In front of a welding robot, two work stands need a common base that keeps them in place on a concrete floor. With the origin at the base's middle, the stands bolt down with M12 at x = −380, −200, 354 and 534 mm, each at y = −499 and −369. Other stands will follow, so M12 threads are also wanted every 200 mm, from x = −600 to 600 and y = −200 to 400. Six M20 floor anchors may be used at x = ±760 and y = −455, 0 and 455.

The welding head closes its own force. The base therefore carries only the stands, the panels and the knocks of loading. The free floor measures 2.1 × 1.4 m, the factory is dry, and 40 bases are built a year.

One thick plate keeps the stands in line and stays put by weight. At 1,830 × 1,220 × 40 mm it weighs 1.83 × 1.22 × 0.04 × 7,850 = 700 kg, so a bumped stand does not shift it even before it is anchored. The outline leaves at least 100 mm of metal beyond every hole.

Mild steel is plasma cut to shape. Plasma edges are too rough for threads, so all the holes are drilled: 36 are tapped M12 right through, and six are 22 mm clear for the anchors. Through threads also let swarf fall out.

The top is rotary ground, because a stand on a warped plate would lean and move the weld. It is oiled rather than painted, so the stands' feet bear on bare flat steel. A 1 mm chamfer takes the sharp edge off the top.

The part in CadQuery (millimetres):

```python
"""Fixture plate."""

import cadquery as cq

CLEARANCE = {3: 3.4, 4: 4.5, 5: 5.5, 6: 6.6, 8: 9, 10: 11, 12: 13.5, 16: 17.5, 20: 22}
PLATE_EDGE = 1
TABLE, TABLE_AT = (1830, 1220, 40), (-105, -1926)
STAND_AT = (-28, -2360)
STAND_GAP = 534
FOOT_BOLTS = [(x, y) for x in (10, 190) for y in (-65, 65)]


def stand_places():
    """The two stands; each one's x points away from the other."""
    return [
        cq.Location((STAND_AT[0] + side * STAND_GAP / 2, STAND_AT[1], TABLE[2]), (0, 0, 1), 90 - side * 90)
        for side in (1, -1)
    ]


def table_holes():
    rim = [(x, y) for x in (-760, 760) for y in (-455, 0, 455)]
    grid = [(x, y) for x in range(-600, 601, 200) for y in (-200, 0, 200, 400)]
    bolts = [(at * cq.Location((x, y, 0))).toTuple()[0] for at in stand_places() for x, y in FOOT_BOLTS]
    feet = [(p[0] - TABLE_AT[0], p[1] - TABLE_AT[1]) for p in bolts]
    return rim, grid + feet


rim, tapped = table_holes()

plate = (
    cq.Workplane("XY")
    .box(*TABLE, centered=(True, True, False))
    .edges("|Z")
    .fillet(6)
    .faces(">Z")
    .chamfer(PLATE_EDGE)
    .faces(">Z")
    .workplane(origin=(0, 0, 0))
    .pushPoints(rim)
    .hole(CLEARANCE[20])
    .pushPoints(tapped)
    .hole(12)
)

result = plate
```
